Behind each turning drum of an amphibious crawler, a fixed fairing has to shed weed, hold poured buoyancy foam and shelter the motor cable where it leaves the axle; 200 are needed a year. From the drum's end face (104 mm across, z outward on its axis), it fits over a carrier rim of 43 mm radius between z 9 and 22, which has M4 radial threads at z 16, at 40° and 80° either side of a supporting arm; the arm is 26 mm wide and leaves radially below z 22. The 7.8 mm cable comes out on the axis and must bend over to follow the arm, and a laser sweeps the space beyond z 84.

A smooth closed end, an inward stop and a side opening are wanted in 200 pieces a year. PA12 printed from powder gives them without a tool; a plain mould core couldn't pass the stop.

The outside is half an ellipsoid, 100 mm across and 74 long. It starts 8 mm from the drum, so the turning face runs free, and ends at z 82, short of the laser. The wall is 2 mm.

Inside, the rim's seat has 0.25 mm of play and ends in a shoulder that rests on the carrier at z 22. Four pockets sink the M4 heads below the surface.

A notch 26.6 mm wide passes the arm. Above it a 12 mm slot runs on to z 54, so the cable can make a wide bend before it turns down to the arm.

The part in build123d (millimetres):

```python
"""Tail cap."""

from functools import cache
from math import cos, radians, sin, sqrt
from typing import NamedTuple
from build123d import *

PLASTIC_PLAY = 0.25
NOSE_Z, NOSE_R, NOSE_L, NOSE_WALL, NOSE_BAND = 8, 50, 74, 2, 16
NOSE_SCREW_Z, NOSE_SCREW_ANGLES, NOSE_SEAT_R = 16, (-80, -40, 40, 80), 46.5
CARRIER_R = 43
CABLE_SLOT_W = 12
CABLE_SLOT_TOP = 54
LEG_Z = 13
LEG_T = 9
LEG_FACE = LEG_Z + LEG_T
ARM_W = 26
CLEARANCE = {2.5: 2.9, 3: 3.4, 4: 4.5, 5: 5.5}


def polar(radius, angle):
    return radius * cos(radians(angle)), radius * sin(radians(angle))


def radial(radius, z, angles):
    return [Plane((*polar(radius, a), z), (0, 0, 1), (*polar(1, a), 0)) for a in angles]


class Drilling(NamedTuple):
    """A drilled hole; it goes in along -z of its place."""
    place: Plane
    d: float
    depth: float
    sink: float = 0
    thread: float = 0
    pitch: float = 0
    thread_depth: float = 0
    reamed: bool = False


def clearance(places, size, depth, sunk=False):
    """Sunk holes take an ISO 10642 head."""
    return [Drilling(p, CLEARANCE[size], depth, 2.24 * size * sunk) for p in places]


def half_section(*corners):
    """The half section of a round piece from corners (r, z), or (r, z, chamfer)."""
    with BuildSketch(Plane.XZ) as section:
        Polygon(*(c[:2] for c in corners), align=None)
        for r, z, size in (c for c in corners if len(c) == 3):
            chamfer(section.vertices().sort_by_distance((r, z, 0))[0], size)
    return section.sketch


@cache
def hole_shape(d, depth, sink, thread, pitch, thread_depth, reamed):
    bore = thread or d
    mouth = [(sink / 2, 0), (bore / 2, (bore - sink) / 2)] if sink else [(bore / 2, 0)]
    if thread:
        mouth += [(thread / 2, -thread_depth), (d / 2, -thread_depth)]
    with BuildPart() as hole:
        revolve(half_section((0, 0.2), (mouth[0][0], 0.2), *mouth, (d / 2, -depth), (0, -depth - 0.3 * d)), Axis.Z)
    return hole.part


def drill(holes):
    add([hole_shape(*h[1:]).moved(h.place.location) for h in holes], mode=Mode.SUBTRACT)


@cache
def make_nose():
    band, seat = NOSE_Z + NOSE_BAND, CARRIER_R + PLASTIC_PLAY
    with BuildPart() as nose:
        with BuildSketch(Plane.XZ):
            with Locations((0, NOSE_Z)):
                Ellipse(NOSE_R, NOSE_L)
                Rectangle(NOSE_R, NOSE_L, align=Align.MIN, mode=Mode.INTERSECT)
        revolve(axis=Axis.Z)
        with BuildSketch(Plane.XZ):
            with Locations((0, NOSE_Z)):
                Ellipse(NOSE_R - NOSE_WALL, NOSE_L - NOSE_WALL)
            with Locations((0, band + 1)):
                Rectangle(NOSE_R, NOSE_L, align=Align.MIN, mode=Mode.INTERSECT)
        revolve(axis=Axis.Z, mode=Mode.SUBTRACT)
        revolve(half_section((0, NOSE_Z), (seat + 0.8, NOSE_Z), (seat, NOSE_Z + 0.8), (seat, LEG_FACE), (seat - 2.5, LEG_FACE),
                             (seat - 2.5, band + 2), (0, band + 2)), Axis.Z, mode=Mode.SUBTRACT)
        # A fine line sets off the rim band
        line_r = NOSE_R * sqrt(1 - (NOSE_BAND / NOSE_L) ** 2)
        revolve(half_section((line_r - 0.3, band), (line_r + 1, band - 1.3), (line_r + 1, band + 1.3)), Axis.Z, mode=Mode.SUBTRACT)
        with BuildSketch():
            Rectangle(2 * NOSE_R, ARM_W + 0.6, align=(Align.MIN, Align.CENTER))
        extrude(amount=LEG_FACE + 0.3, mode=Mode.SUBTRACT)
        seats = radial(NOSE_SEAT_R, NOSE_SCREW_Z, NOSE_SCREW_ANGLES)
        with BuildSketch(*seats):
            Circle(4.2)
        extrude(amount=5, mode=Mode.SUBTRACT)
        drill(clearance(seats, 4, 4))
    return nose.part


with BuildPart() as cap:
    add(make_nose())
    with BuildSketch(Plane.YZ):  # way out for the motor cable
        with Locations((0, LEG_FACE)):
            SlotOverall(2 * (CABLE_SLOT_TOP - LEG_FACE), CABLE_SLOT_W, rotation=90)
    extrude(amount=NOSE_R, mode=Mode.SUBTRACT)

result = cap.part
```
